- Closes the back of a painting robot's elbow, over the tail of a motor that sticks out there.
- Datum: the centre of the housing's flat rear face. That face is about 96 mm wide and 93 mm high, with well-rounded upper corners and a 74 x 74 mm opening.
- Motor: 40 mm square, its axis 14.5 mm above the datum. Its last 20 mm is a 34 mm square encoder, which ends 47 mm behind the face. Cables plug into its side.
- The joint is sealed with liquid gasket; the housing is held slightly above the booth's pressure.
- Paint mist settles on the outside, which is wiped with solvent.
- Fitters must reach every screw from behind with a straight driver.
- The elbow is lifted by the robot, so weight counts.
- 400 a year.

The motor's tail reaches 47 mm behind the face, so the cover is a deep cap: 58 mm outside, which leaves about 8 mm behind the encoder. A folded sheet box would have seams to seal and corners that hold paint. I sand cast it in A356 with 3.2 mm walls, then face and drill it.

It measures 91 x 88 mm at the seat, just inside the housing's edge, and narrows by 1.5° of draft. The rear edge is rounded by 23 mm. That wipes clean, and still clears the encoder's upper edge.

Flanges outside would overhang the housing, so the four M4 screws stand within the outline, 41 mm to each side and 16 mm above and below the middle. Each has a boss inside the cap. From behind, an 11 mm flute runs down the side wall to a 10 mm counterbore, so a straight driver reaches the head. The screws clamp only 5 mm of metal at the seat.

The part in FreeCAD (millimetres):

```python
"""Elbow cover."""

import math
import FreeCAD as App
import Part
from FreeCAD import Vector

COVER_WALL = 3.2
DRAFT = 1.5
CLEAR = {3: 3.4, 4: 4.5, 5: 5.5, 6: 6.6, 8: 9}
Z = Vector(0, 0, 1)
ELBOW_CAP_W = 91
ELBOW_CAP_H = 88
ELBOW_CAP_DEEP = 58


def rounded_box(width, height, radius, z):
    x, y = width / 2, height / 2
    u, v = x - radius, y - radius
    return Part.Wire([
        Part.makeLine(Vector(x, -v, z), Vector(x, v, z)),
        Part.makeCircle(radius, Vector(u, v, z), Z, 0, 90),
        Part.makeLine(Vector(u, y, z), Vector(-u, y, z)),
        Part.makeCircle(radius, Vector(-u, v, z), Z, 90, 180),
        Part.makeLine(Vector(-x, v, z), Vector(-x, -v, z)),
        Part.makeCircle(radius, Vector(-u, -v, z), Z, 180, 270),
        Part.makeLine(Vector(-u, -y, z), Vector(u, -y, z)),
        Part.makeCircle(radius, Vector(u, -v, z), Z, 270, 360),
    ])


def stud(at, d, length, draft=DRAFT):
    """A round boss that starts at a point with diameter d and narrows by its draft."""
    tip = d / 2 - length * math.tan(math.radians(draft))
    return Part.makeCone(d / 2, tip, length, Vector(*at), Z)


def cap_body(width, height, corner, deep, edge, inset=0):
    """The body of a deep cover on z = 0. With inset: the hollow under it."""
    width, height = width - 2 * inset, height - 2 * inset
    corner, deep = corner - inset, deep - inset
    lean = deep * math.tan(math.radians(DRAFT))
    foot = rounded_box(width, height, corner, 0)
    top = rounded_box(width - 2 * lean, height - 2 * lean, corner - lean, deep)
    cap = Part.makeLoft([foot, top], True, True)
    rim = [e for e in cap.Edges if e.CenterOfMass.z > deep - 0.01]
    return cap.makeFillet(edge - inset, rim)


ELBOW_CAP_SCREWS = [(u, v) for u in (-41, 41) for v in (-16, 16)]
CAP_SEAT = 5


def cover_cuts(screws, seat, top, d):
    counterbores = [Part.makeCylinder(d / 2, top - seat, Vector(u, v, seat)) for u, v in screws]
    screw_holes = [Part.makeCylinder(CLEAR[4] / 2, seat, Vector(u, v, 0)) for u, v in screws]
    return counterbores + screw_holes


def cover_shell(outside, hollow, screws, boss):
    """A cover as cast, with a boss inside for each screw."""
    room = hollow
    for u, v in screws:
        room = room.cut(stud((u, v, -1), boss, 70, -2))
    return outside.cut(room)


def elbow_cover_shell():
    outside, hollow = [cap_body(ELBOW_CAP_W, ELBOW_CAP_H, 26, ELBOW_CAP_DEEP, 23, inset) for inset in (0, COVER_WALL)]
    cover = cover_shell(outside, hollow, ELBOW_CAP_SCREWS, 17.5)
    for u, v in ELBOW_CAP_SCREWS:
        cover = cover.cut(stud((u, v, CAP_SEAT + 2), 11, ELBOW_CAP_DEEP, -2))  # flutes for the driver
    return cover


cover = elbow_cover_shell()
for cutter in cover_cuts(ELBOW_CAP_SCREWS, CAP_SEAT, CAP_SEAT + 2, 10):
    cover = cover.cut(cutter)

result = cover.removeSplitter()
Part.show(result)
```
